A robot arm's lifting column stands low in a steel base, between two fork tubes. This part carries the column and ties it to those tubes.

Datum: the column's axis, at the level of the tubes' undersides.
- The tubes run parallel, 600 mm long and 180 mm wide, with inner faces 280 mm apart. They are mild steel and can be welded.
- The column's foot is 200 mm square with a 12 mm flange, and rests at datum level between the tubes. It has four 11 mm holes at ±87 mm both ways. Its M10 × 25 screws can be reached only from above.
- The shop floor is 46 mm below the datum. Keep at least 25 mm free.
- Load: 750 N down, with 330 N m of tilt in any direction and 330 N m of twist.
- Indoors, dry.
- 100 a year.

The part bridges a 280 mm gap, takes the arm's tilt and must accept screws from above, since nobody can hold a nut under the base. A flat plate does all three. It is laser-cut from S235, which welds to the tubes.

At 420 mm long it laps each tube by 70 mm, enough for fillet welds along its edges. It is 260 mm wide, so the 200 mm foot has 30 mm of plate beyond it on each side.

The thickness is 12 mm. Four tapped M10 holes at ±87 mm then have 1.2 diameters of thread. Tilt pulls each screw of a pair with 330 / (2 × 0.174) = 950 N, which is light for M10. Half the tilting moment bends the plate on each side of the foot: 165,000 / (240 × 12² / 6) = 29 MPa with two holes taken out. The underside stays 34 mm above the floor and the screw tips 33 mm. The corners are rounded to 10 mm.

CAD program (CadQuery, mm):

```python
"""Column well floor. Hangs under the fork pockets and carries the column."""

import cadquery as cq

DECK_T = 12
WELL_LONG, WELL_WIDE = 420, 260
COLUMN_FOOT_BOLT = 87

result = (
    cq.Workplane("XY")
    .rect(WELL_LONG, WELL_WIDE)
    .extrude(-DECK_T)
    .edges("|Z")
    .fillet(10)
    .cut(
        cq.Workplane("XY")
        .rarray(2 * COLUMN_FOOT_BOLT, 2 * COLUMN_FOOT_BOLT, 2, 2)
        .circle(10 / 2)
        .extrude(-DECK_T)
    )
)
```
